Design the right-hand wall of an open frame for a wafer lift, working in air of up to 45 °C, 200 a year. Measured up from its lower end and forward from its rear edge, it stands against a back plate, carries a top plate at 324 mm, flush with the back plate's top, and takes the end of a bulkhead, 100 mm deep, on its inner face from 101.6 to 114.3 mm; a stalled lift can pull the two cross plates apart with 750 N, on a line 29 mm in from that face. Two limit switches, on seats 25 mm deep and 12 mm high, reach in from outside 32.5 mm forward at 162.9 and 209.1 mm, each adjustable 2 mm up or down, while a moving arm crosses the wall 92 to 101.5 mm forward at heights of 117 to 208 mm, a 20 mm ribbon cable 80 mm forward at 186 mm, and a 3 mm cable 93.5 mm forward at 321 mm.

This wall has to tie three plates together and still let an arm, two cables and two switches through. It is milled from 9.5 mm 6061-T6 plate, which leaves 2.75 mm of metal on each side of the M4 threads in its edges.

A notch 23.5 mm deep runs up the front from the bulkhead's top to 239.5 mm. It clears the arm over its whole sweep and leaves 3 mm behind the ribbon. A 17 mm bevel at the top front corner lets the other cable pass under the top plate.

The switch windows are 28 x 18 mm with 3.2 mm corner radii, so a seat moved 2 mm still has 1 mm to spare above or below, and 0.4 mm at its square corners. Through a window and its two M3 holes, 42.5 x 9.5 mm remains: 750 N / 404 mm² = 1.9 MPa in direct pull, if this wall took it all. The pull would then also bend it, 33.75 mm from the middle of its thickness: 750 N x 33.75 mm / (42.5 x 9.5² / 6 mm³) = 39.6 MPa. Together that is 41.5 MPa, under a fifth of the 240 MPa at which 6061-T6 yields.

A dowel in the rear edge, at 310 mm, sets the wall's height, so that its top comes flush with the back plate's.

CAD program (FreeCAD, mm):

```python
"""Side rib."""

import math
import FreeCAD as App
import Part
from FreeCAD import Vector

UP = Vector(0, 0, 1)
LEFT = Vector(-1, 0, 0)
RIGHT = Vector(1, 0, 0)
FRONT = Vector(0, -1, 0)
BACK = Vector(0, 1, 0)
FRAME_D = 100
FRAME_H = 324
WALL_T, PLATE_T = 9.5, 12.7  # back plate and rib; cross plates
RIB_FOOT_BEVEL, RIB_TOP_BEVEL = 4, 17
NOTCH_Y, NOTCH_TOP, CUTTER_R = -76.5, 239.5, 3.2
COVER_HOLES_Z = (26, 251)
BULKHEAD_Z = 101.6
BULKHEAD_TOP = BULKHEAD_Z + PLATE_T
BULKHEAD_MID = BULKHEAD_Z + PLATE_T / 2
RIB_SCREWS_Z = (20, 125, 225, 295)
BULKHEAD_SCREWS_Y = (-88, -22)
TOP_SCREWS_Y = (-73.5, -30)
RIB_DOWEL_Z = 310  # in a level slot of the back plate, it brings the two top edges flush
DOWEL_D = 4
DOWEL_L = 12
DOWEL_PROUD = 4.5
DOWEL_ROOM = 1.5
DOWEL_SEAT_D = DOWEL_D - 0.02  # a press fit in aluminium
DOWEL_SEAT = DOWEL_L - DOWEL_PROUD + DOWEL_ROOM
FRAME_THREAD = 12
TOP_THREAD = 9
COVER_THREAD = 8
HEADROOM, FOOTROOM = 7.5, 25.5  # to metal: from the coupling up to the top plate, and from the carriage down to the stop screws
OVERTRAVEL = 0.4
BUFFER_GIVE = 3
TRAVEL_UP, TRAVEL_DOWN = HEADROOM - BUFFER_GIVE, FOOTROOM - BUFFER_GIVE
UPPER_LIMIT, LOWER_LIMIT = TRAVEL_UP - OVERTRAVEL, OVERTRAVEL - TRAVEL_DOWN
VANE_Y = -32.5
VANE_Z = 195
VANE_H = 20
SWITCHES_Z = (VANE_Z - VANE_H / 2 + LOWER_LIMIT, VANE_Z + VANE_H / 2 + UPPER_LIMIT)
HOLDER_H = 12
HOLDER_HOLES = 37
SWITCH_SETTING, WINDOW_L = 2, 28  # the holder slides so far up and down over its window in the rib
WINDOW_H = HOLDER_H + 2 * SWITCH_SETTING + 2
HOLDER_SCREWS = [(VANE_Y + side * HOLDER_HOLES / 2, z) for z in SWITCHES_Z for side in (-1, 1)]
LEAD_CLIP_Y = -32
LEAD_CLIP_Z = 128
PITCH = {3: 0.5, 4: 0.7, 12: 1.75}
CLEAR = {3: 3.4, 4: 4.5}
RECESS_D = 8
RECESS_DEPTH = 4.5


def bore(points, outward, d, depth):
    """Through or flat-bottomed holes; a through thread is one at its major diameter."""
    return [Part.makeCylinder(d / 2, depth, point, -outward) for point in points]


def drill(points, outward, d, depth):
    """Blind holes that end in a 118 degree point."""
    tip = d / 2 / math.tan(math.radians(59))
    return bore(points, outward, d, depth) + [
        Part.makeCone(d / 2, 0, tip, point - outward * depth, -outward) for point in points]


def tap(points, outward, d, depth):
    """Blind threads, drilled three pitches deeper."""
    return bore(points, outward, d, depth) + drill(points, outward, d - PITCH[d], depth + 3 * PITCH[d])


def counterbore(points, outward, through):
    """Holes for sunk M4 cap screws."""
    return bore(points, outward, CLEAR[4], through) + bore(points, outward, RECESS_D, RECESS_DEPTH)


def window(y, z):
    """A switch window with rounded corners, through the rib."""
    box = Part.makeBox(WALL_T, WINDOW_L, WINDOW_H, Vector(0, y - WINDOW_L / 2, z - WINDOW_H / 2))
    return box.makeFillet(CUTTER_R, [e for e in box.Edges if e.BoundBox.XLength > WALL_T / 2])


outline = [(0, 0), (0, FRAME_H), (RIB_TOP_BEVEL - FRAME_D, FRAME_H), (-FRAME_D, FRAME_H - RIB_TOP_BEVEL),
           (-FRAME_D, NOTCH_TOP), (NOTCH_Y, NOTCH_TOP), (NOTCH_Y, BULKHEAD_TOP), (-FRAME_D, BULKHEAD_TOP),
           (-FRAME_D, RIB_FOOT_BEVEL), (RIB_FOOT_BEVEL - FRAME_D, 0), (0, 0)]
rib = Part.Face(Part.makePolygon([Vector(0, y, z) for y, z in outline])).extrude(Vector(WALL_T, 0, 0))
rib = rib.makeFillet(CUTTER_R, [e for e in rib.Edges
                                if e.BoundBox.XLength > WALL_T / 2 and abs(e.CenterOfMass.y - NOTCH_Y) < 0.01])

cutters = tap([Vector(WALL_T / 2, 0, z) for z in RIB_SCREWS_Z], BACK, 4, FRAME_THREAD)
cutters += drill([Vector(WALL_T / 2, 0, RIB_DOWEL_Z)], BACK, DOWEL_SEAT_D, DOWEL_SEAT)
cutters += tap([Vector(WALL_T / 2, -FRAME_D, z) for z in COVER_HOLES_Z], FRONT, 4, COVER_THREAD)
cutters += tap([Vector(WALL_T / 2, y, FRAME_H) for y in TOP_SCREWS_Y], UP, 4, TOP_THREAD)
cutters += counterbore([Vector(WALL_T, y, BULKHEAD_MID) for y in BULKHEAD_SCREWS_Y], RIGHT, WALL_T)
cutters += [window(VANE_Y, z) for z in SWITCHES_Z]
cutters += bore([Vector(0, y, z) for y, z in HOLDER_SCREWS], LEFT, 3, WALL_T)
cutters += bore([Vector(0, LEAD_CLIP_Y, LEAD_CLIP_Z)], LEFT, 4, WALL_T)
for cutter in cutters:
    rib = rib.cut(cutter)

result = rib.removeSplitter()
Part.show(result)
```
